A fluorescence filter sits on a slide inside a closed housing, and the user needs a handle to push it 32 mm sideways from the front. Take as datum the slide's fixing centre and the pad on which the housing stands, with y to the rear. The slide's underside is at z = 13 and has a groove across it, 12.3 mm wide and 1 mm deep, with M3 threads at y = ±4.5. The housing's floor has an opening there from y = -10 to 10, long enough for a handle 12 mm wide. Forward of it, the housing's underside is at z = 7 and the stand's top at z = -1. The housing's front is at y = -55. A finger pushes with about 15 N either way, and may press down with 20 N. 300 a year.

The handle has to drop through the floor, run forward in an 8 mm gap and come up in front. That is one outline seen from the side, so I mill it from aluminium 12 mm wide.

A post 18 mm long rises through the opening with 1 mm to spare at each end, and its top fits the slide's groove, which stops it turning under a side push. Two M3 screws go up through it, with heads sunk 3.5 mm.

The arm is 4 mm thick, from z = 2 to 6, so it clears the housing by 1 mm and the stand by 3 mm. Pressed down with 20 N at the paddle, 58 mm from the post, it sees 1,160 / 32 = 36 MPa and bends about 0.3 mm. The paddle starts 3 mm in front of the housing and is 18 mm deep and 16 mm high, with rounded corners, so a finger can push either side.

CAD program (build123d, mm):

```python
"""Cube lever. Handle of the cube slide: a finger reaches both sides of its paddle at each end of the travel."""

from build123d import *

UP = (0, 0, 1)
DOWN = (0, 0, -1)
CUT = Mode.SUBTRACT


def both(half, middle=0):
    """From one side to the other."""
    return (middle - half, middle + half)


def grid(xs, ys):
    return [(x, y) for x in xs for y in ys]


METRIC = {2: (0.4, 2.4, 3.8, 4.3), 2.5: (0.45, 2.9, 4.5, 5.2), 3: (0.5, 3.4, 5.5, 6.2), 4: (0.7, 4.5, 7, 7.8),
          5: (0.8, 5.5, 8.5, 9.5), 6: (1, 6.6, 10, 11), 8: (1.25, 9, 13, 14.5), 10: (1.5, 11, 16, 17.5)}
CASSETTE_FLOOR = 13
LEVER_W, LEVER_ARM, LEVER_PADDLE, LEVER_TOP = 12, (2, 6), (-76, -58), 18  # it runs forward under the cassette, and rises in front of it
LEVER_POST = 9
LEVER_KEY = 1
LEVER_SINK = 3.5
LEVER_SCREWS = grid([0], both(4.5))


def facing(at, way=UP, turn=None):
    """A place whose z axis points the given way."""
    return Location(Plane(at, x_dir=turn, z_dir=way))


def on(way, level, spots):
    """Points on a face square to an axis: each spot gives the other two coordinates, in the order x, y, z."""
    axis = [abs(c) for c in way].index(1)
    return [(*spot[:axis], level, *spot[axis:]) for spot in spots]


def outline(corners):
    """A sketch through corners (u, v) or (u, v, radius)."""
    with BuildSketch() as sketch:
        with BuildLine():
            Polyline(*[c[:2] for c in corners], close=True)
        make_face()
        for u, v, radius in (c for c in corners if len(c) == 3):
            fillet(sketch.vertices().sort_by_distance((u, v, 0))[0], radius)
    return sketch.sketch


def profile(axis, span, corners, mode=Mode.ADD):
    """An outline drawn out along x (corners in y, z), y (in x, z) or z (in x, y)."""
    plane = {Axis.X.direction: Plane.YZ.offset(span[0]), Axis.Y.direction: Plane.XZ.offset(-span[0]),
             Axis.Z.direction: Plane.XY.offset(span[0])}[axis.direction]
    extrude(plane * outline(corners), span[1] - span[0], dir=axis.direction, mode=mode)


def holes(d, depth, way, points, lead=0):
    """Holes into a face that looks the given way, with a lead-in chamfer if one is named."""
    with Locations(*[facing(p, way) for p in points]):
        Cylinder(d / 2, depth, align=(Align.CENTER, Align.CENTER, Align.MAX), mode=CUT)
        if lead:
            Cone(d / 2, d / 2 + lead, lead, align=(Align.CENTER, Align.CENTER, Align.MAX), mode=CUT)


def counterbored(m, sink, depth, way, points):
    holes(METRIC[m][1], depth, way, points)
    holes(METRIC[m][3], sink, way, points)


(low, high), (front, rear), top = LEVER_ARM, LEVER_PADDLE, CASSETTE_FLOOR + LEVER_KEY
with BuildPart() as lever:
    profile(Axis.X, both(LEVER_W / 2), [(LEVER_POST, low, 1), (LEVER_POST, top), (-LEVER_POST, top), (-LEVER_POST, high, 2.1), (rear, high, 2.1), (rear, LEVER_TOP, 2),
                                        (front, LEVER_TOP, 4), (front, low, 2)])
    counterbored(3, LEVER_SINK, top - low, DOWN, on(DOWN, low, LEVER_SCREWS))

result = lever.part
```
